When two people lower a 380 N battery module onto the stack, something must line up its right end before any electrical contact touches. Two posts per joint do this, at x = 345.5, y = ±118 mm from the tower's middle. Heights count from the joint. Each post stands in a 13 mm hole in a 1.52 mm steel sheet whose top is at zero; below it, 26 mm are free across. The tier above comes down with a 13 mm hole of its own. The first contacts meet 16.3 mm before the module is seated. Afterwards an M5 lock screw comes in along x at a height of 13.5 mm and must hold the tier down. If a module lands crooked, take half its weight, 190 N, sideways at the tip. The posts are outside the sealed room, in damp air. Five modules and the base use two each: 240,000 a year.

Cold heading suits a stepped pin at 240,000 a year, so this is C10C steel, which also welds well. Only the cross hole is drilled afterwards. The post is powder coated with its housing.

An 18 mm head, 4 mm thick, is welded against the underside of the sheet. A 12.8 mm collar centres the post in its 13 mm hole. Above the sheet the shank is 12 mm, which leaves the arriving tier 0.5 mm of play all round.

The post is 24 mm high. Its tip tapers to 7 mm and so catches a module that is 3 mm off. Full diameter begins at 18.5 mm, so the tier is aligned 2.2 mm before the first contacts meet.

The cross hole is 6.5 mm, so the M5 screw still enters when the tiers sit slightly off. It is also the weakest section: 190 N at the tip, 10.5 mm above it, gives 190 x 10.5 / 42 mm³ = 48 MPa.

CAD program (CadQuery, mm):

```python
"""Locating post."""

import cadquery as cq

THICK = 1.52
POST_D, POST_HOLE, POST_H, POST_CROSS_HOLE = 12, 13, 24, 6.5
POST_HEAD_D, POST_HEAD_H, POST_TIP_D, POST_TIP_L = 18, 4, 7, 5.5
RIGHT_SCREW_Z = 13.5


def post_outline():
    """A welding head, a collar that centres in the sheet's hole, the shank and its lead-in, as (radius, z) corners."""
    r, head, fit, under = POST_D / 2, POST_HEAD_D / 2, POST_HOLE / 2 - 0.1, -THICK - POST_HEAD_H
    return [(0, under), (head - 0.5, under), (head, under + 0.5), (head, -THICK), (fit, -THICK), (fit, -0.4), (r, 0), (r, POST_H - POST_TIP_L), (POST_TIP_D / 2, POST_H), (0, POST_H)]


def make_guide_post():
    """The post before its cross hole is drilled; left plain, it also serves at the tower's left end."""
    return cq.Workplane("XZ").polyline(post_outline()).close().revolve(360, (0, 0, 0), (0, 1, 0))


def make_locating_post():
    """Guides the right end of the tier above, whose lock screw enters the cross hole; a pin of the welding jig aims that hole."""
    cross_hole = (
        cq.Workplane("YZ")
        .moveTo(0, RIGHT_SCREW_Z)
        .circle(POST_CROSS_HOLE / 2)
        .extrude(POST_D, both=True)
    )
    return make_guide_post().cut(cross_hole)


result = make_locating_post()
```
